A pipette's counter shows whole and ten microlitres on two interchangeable digit wheels, stacked 7 mm apart on a 9.4 mm sleeve that turns inside them; at two a pipette, 80,000 are needed a year. Beside each wheel, 9.8 mm off its axis, run eight-tooth pinions of module 0.7, with heights from the wheel's underside: the upper one, from 5.8 mm up, makes a quarter turn to advance the wheel by one of ten digits; the lower one, present at the upper wheel only, with all its teeth up to 1.05 mm and every second tooth up to 2.2 mm, must be moved a quarter turn once a turn of the wheel and be locked in between. The wheels turn in a cage 17.8 mm across, carry at most 40 N mm, and go through steam at 121 °C.

A quarter turn of an eight-tooth pinion passes two teeth. One digit is 36°, so the driven gear needs 2 × 360 / 36 = 20 teeth. It sits on top of the wheel and ends at 6.95 mm, just clear of the next wheel.

The digits need a drum larger than the gears, and 17 mm leaves 0.4 mm a side in the cage. At that size the drum reaches between the two pinions, which stand 3.6 mm apart, so it is 3.4 mm tall with 0.1 mm free at each face.

Under the drum, two carry teeth push the lower pinion round by a quarter turn. A disc of 7.5 mm radius, from 1.2 mm up, blocks its long teeth for the rest of the turn, with a gap between the carry teeth where a long tooth passes.

The bore is 9.55 mm at its tightest, so the sleeve can turn without dragging the wheel along. PEI bears the steam; the mould parts on the drum, and its gate falls between two digits, which are printed.

The part in CadQuery (millimetres):

```python
"""Number wheel."""

import math
import cadquery as cq

DRAFT = 0.55
LEAN = math.tan(math.radians(DRAFT))
PLAY = 0.1
LEAD_IN = 0.4
GAP = 0.2
WHEEL_PITCH = 7
CARRY_T = 1.2
LOCK_T = 1.1
LOCK_R = 7.5
DRUM_T = 3.4
DRUM_R = 8.5
ARBOR_D = 9.4
MODULE = 0.7
WHEEL_TEETH = 20
DRUM_PARTING = CARRY_T + LOCK_T + 1.2


def bore(d, z0, z1, lean=LEAN):
    """A core or stem with draft: d across at z0, wider toward z1."""
    height = abs(z1 - z0)
    cone = cq.Solid.makeCone(d / 2, d / 2 + lean * height, height, cq.Vector(0, 0, z0), cq.Vector(0, 0, z1 - z0))
    return cq.Workplane(obj=cone)


def mouth(d, z, way, size=LEAD_IN):
    """A lead-in at z for a bore of d that runs on up (way 1) or down (-1)."""
    return bore(d + 2 * size, z, z + way * (size + GAP), -1)


def tooth(module, teeth, height, backlash):
    """One involute tooth of 20 degrees on +x, from the axis out."""
    pitch = module * teeth / 2
    base, tip = pitch * math.cos(math.radians(20)), pitch + 0.85 * module
    unwound = lambda r: math.tan(math.acos(base / r)) - math.acos(base / r)
    half = lambda r: (math.pi * module / 2 - backlash) / (2 * pitch) + unwound(pitch) - unwound(r)
    flank = [(r * math.cos(half(r)), r * math.sin(half(r))) for r in (base, pitch, tip)]
    other = [(x, -y) for x, y in flank]
    return (
        cq.Workplane("XY")
        .lineTo(*other[0])
        .threePointArc(other[1], other[2])
        .lineTo(*flank[2])
        .threePointArc(flank[1], flank[0])
        .close()
        .extrude(height)
    )


def gear(module, teeth, height, kept=None, turn=0, backlash=0.2):
    """A gear with the teeth numbered in kept, or all."""
    one = tooth(module, teeth, height, backlash)
    body = cq.Workplane("XY").circle(module * (teeth / 2 - 1.1)).extrude(height)
    for k in kept or range(teeth):
        body = body.union(one.rotate((0, 0, 0), (0, 0, 1), k * 360 / teeth))
    return body.rotate((0, 0, 0), (0, 0, 1), turn)


def counter_wheel(drum):
    """Carry teeth, locking disc and drum, as they stand just after a carry. The teeth end flush with the disc, on which the pinion rests."""
    step = 360 / WHEEL_TEETH
    rim = [
        (LOCK_R * math.cos(math.radians(a)), LOCK_R * math.sin(math.radians(a)))
        for a in (1.5 * step, step + 180, step / 2)
    ]
    carry = gear(MODULE, WHEEL_TEETH, CARRY_T + LOCK_T, (0, 1), step / 2).intersect(
        cq.Workplane("XY").circle(LOCK_R).extrude(CARRY_T + LOCK_T)
    )
    lock = (
        cq.Workplane("XY", origin=(0, 0, CARRY_T))
        .lineTo(*rim[0])
        .threePointArc(rim[1], rim[2])
        .close()
        .extrude(LOCK_T)
    )
    wheel = carry.union(lock)
    for h in (0, drum):
        wheel = wheel.union(bore(2 * DRUM_R, DRUM_PARTING, CARRY_T + LOCK_T + h, lean=-LEAN))
    return wheel


top = CARRY_T + LOCK_T + DRUM_T
pinion_gear = gear(MODULE, WHEEL_TEETH, WHEEL_PITCH - top - PLAY / 2, turn=180 / WHEEL_TEETH)

result = (
    counter_wheel(DRUM_T)
    .union(pinion_gear.translate((0, 0, top)))
    .cut(bore(ARBOR_D + 0.15, WHEEL_PITCH, 0))
    .cut(mouth(ARBOR_D + 0.3, 0, 1))
)
```
